Design the fixed half of a drone arm's folding hinge, 900 a year, for outdoor use. The datum is on the arm's axis above the hinge pin, x outward, z up. Two hub plates have inner faces at z −20 and 16, end at x −8.2, and have M3 holes at x −37 and −13, y ±17.5; the 5 mm pin crosses at x 0, z −16. The arm's root has ears 30 mm wide over their bushes, a flange face at x 5, a tongue 18 mm wide at z 14 to 19, and two horns (y ±6.4 to ±13.4) that swing up inside, 17 to 27 mm from the pin, against 8 × 8 mm buffers at x −1, y ±9.9, z 3.5 to 11.5. A sprung 7 mm button at x −1, in an 8 × 8 mm guide, moves 3.2 mm to free the tongue; leads pass at z −6.5. Thrust is 48 N upward, 434 mm out.

Lift gives 48 × 434 = 20.8 N m about the pin and presses the arm's flange against this part. I put a bridge there, from z 1 to 13.4. It is pressed near its top, about 28 mm above the pin, so bridge and pin each take 740 N.

The pin runs in two fork walls, 5.9 mm thick: 740 / (2 × 5.9 × 5) = 13 MPa. The fork is 30.2 mm wide, 0.2 more than the ears with their bushes.

I mill it from 6061-T6 and anodise it. The bridge also holds the latch: a bore for guide and button, and under it a floor for the spring with a hole for the button's stem. Pockets open from below hold the buffers and let the horns in.

Behind the bridge it is a hollow frame, 42 mm wide, through which the leads run. Its cheeks are 7 mm thick at the plate screws, for M3 threads 8 mm deep, and 3 mm or less between them.

CAD program (CadQuery, mm):

```python
"""Hinge bracket."""

import cadquery as cq

ARM_Z = 560
SHEET = 2
LEAD_IN = 0.3
PLATE_TAP = 8
HUB_GAP = 36
HUB_Z = ARM_Z - 22  # underside of the lower plate
DECK_Z = HUB_Z + SHEET
ROOF_Z = DECK_Z + HUB_GAP
PIN_Z = -16
PIN_D = 5
BRACKET_W, BRACKET_BACK, HEAD_X, HEAD_TOP = 42, -41, (-8, 5), 20
BRACKET_SCREWS = [(x, y) for x in (-37, -13) for y in (-17.5, 17.5)]
FORK_W = 30.2
ROOM_W = 28
BOSS_END = -34
BRIDGE_Z = (1, 13.4)
TONGUE_W = 18
HORN_Y = (6.4, 13.4)
BUFFER_D, BUFFER_X, BUFFER_Z, BUFFER_SCREW = 8, -1, (3.5, 11.5), (0.5, 9.5)
BUFFER_Y = sum(HORN_Y) / 2
HEAD_SLOT, HEAD_SLOT_AT = (8, 2, 1), (-1, -8.5)
BUTTON_X = -1
BUTTON_D = 7
SPRING_FLOOR = 2.5
GUIDE_D = 8
GUIDE_L = 8


def block(x, y, z):
    """A box between the given limits (low, high) on each axis."""
    return cq.Workplane("XY", origin=(x[0], y[0], z[0])).box(x[1] - x[0], y[1] - y[0], z[1] - z[0], centered=False)


def bore(d, z0, z1):
    """A cylinder on the button's axis."""
    return cq.Workplane("XY", origin=(BUTTON_X, 0, z0)).circle(d / 2).extrude(z1 - z0)


low, high, half, inner = DECK_Z - ARM_Z, ROOF_Z - ARM_Z, BRACKET_W / 2, ROOM_W / 2
bottom = low - SHEET

body = (
    block((BRACKET_BACK, HEAD_X[1]), (-half, half), (bottom, HEAD_TOP))
    .edges("|Z")
    .fillet(2)
    .cut(block((BRACKET_BACK, HEAD_X[0]), (-half, half), (high, HEAD_TOP)))
    .cut(block((BRACKET_BACK, HEAD_X[0]), (-half, half), (bottom, low)))
)

wall = [
    (HEAD_X[0], inner),
    (-16, inner),
    (-20, inner + 4),
    (BOSS_END + 4, inner + 4),
    (BOSS_END, inner),
    (BRACKET_BACK - 1, inner),
]
room = (
    cq.Workplane("XY", origin=(0, 0, bottom))
    .polyline(wall + [(x, -y) for x, y in reversed(wall)])
    .close()
    .extrude(HEAD_TOP - bottom)
    .edges("|Z")
    .filter(lambda e: round(e.Center().x) in (HEAD_X[0], -20, BOSS_END + 4))
    .fillet(4.2)
    .edges("|Z")
    .filter(lambda e: round(e.Center().x, 3) in (-16, BOSS_END))
    .fillet(2)
)
body = body.cut(room)

for side in (-1, 1):  # the cheeks, with shallow recesses
    cheek = cq.Workplane("XZ", origin=(0, side * half, 0))
    for x0, x1 in ((-38, -27), (-24, -10)):
        recess = (
            cheek.center((x0 + x1) / 2, (low + high) / 2)
            .rect(x1 - x0, high - low - 8)
            .extrude(side * 0.5)
            .edges("|Y")
            .fillet(3.2)
        )
        body = body.cut(recess)
    body = body.cut(cheek.pushPoints([HEAD_SLOT_AT]).slot2D(*HEAD_SLOT[:2]).extrude(side * HEAD_SLOT[2]))

fork = block(HEAD_X, (-FORK_W / 2, FORK_W / 2), (low - 10, BRIDGE_Z[0])).edges("|X").fillet(3.2)
body = (
    body.cut(fork)
    .edges(
        cq.selectors.BoxSelector(
            (HEAD_X[1] - 0.1, -FORK_W / 2 - 0.1, bottom - 0.1),
            (HEAD_X[1] + 0.1, FORK_W / 2 + 0.1, BRIDGE_Z[0] + 0.1),
            boundingbox=True,
        )
    )
    .chamfer(LEAD_IN)
    .cut(block(HEAD_X, (-TONGUE_W / 2 - 0.3, TONGUE_W / 2 + 0.3), (BRIDGE_Z[1], HEAD_TOP)))
)

for side in (-1, 1):  # pockets for the buffers and the horns of the arm's root
    pocket = (
        cq.Workplane("XY", origin=(BUFFER_X - 6, side * BUFFER_Y, bottom))
        .slot2D(BUFFER_D + 12.2, BUFFER_D + 0.2)
        .extrude(BUFFER_Z[1] - bottom)
    )
    screw = (
        cq.Workplane("XZ", origin=(0, side * half, 0))
        .pushPoints([BUFFER_SCREW])
        .circle(2.5 / 2)
        .extrude(side * (half - BUFFER_Y))
    )
    body = body.cut(pocket).cut(screw)

body = (
    body.cut(bore(GUIDE_D, BRIDGE_Z[1] - GUIDE_L, BRIDGE_Z[1]))
    .cut(bore(BUTTON_D, SPRING_FLOOR, BRIDGE_Z[1]))
    .cut(bore(3.1, BRIDGE_Z[0], SPRING_FLOOR))
    .cut(cq.Workplane("XZ").center(0, PIN_Z).circle(PIN_D / 2).extrude(half, both=True))
)
for z, depth in ((low, PLATE_TAP), (high, -PLATE_TAP)):
    body = body.cut(cq.Workplane("XY", origin=(0, 0, z)).pushPoints(BRACKET_SCREWS).circle(3 / 2).extrude(depth))

result = body
```
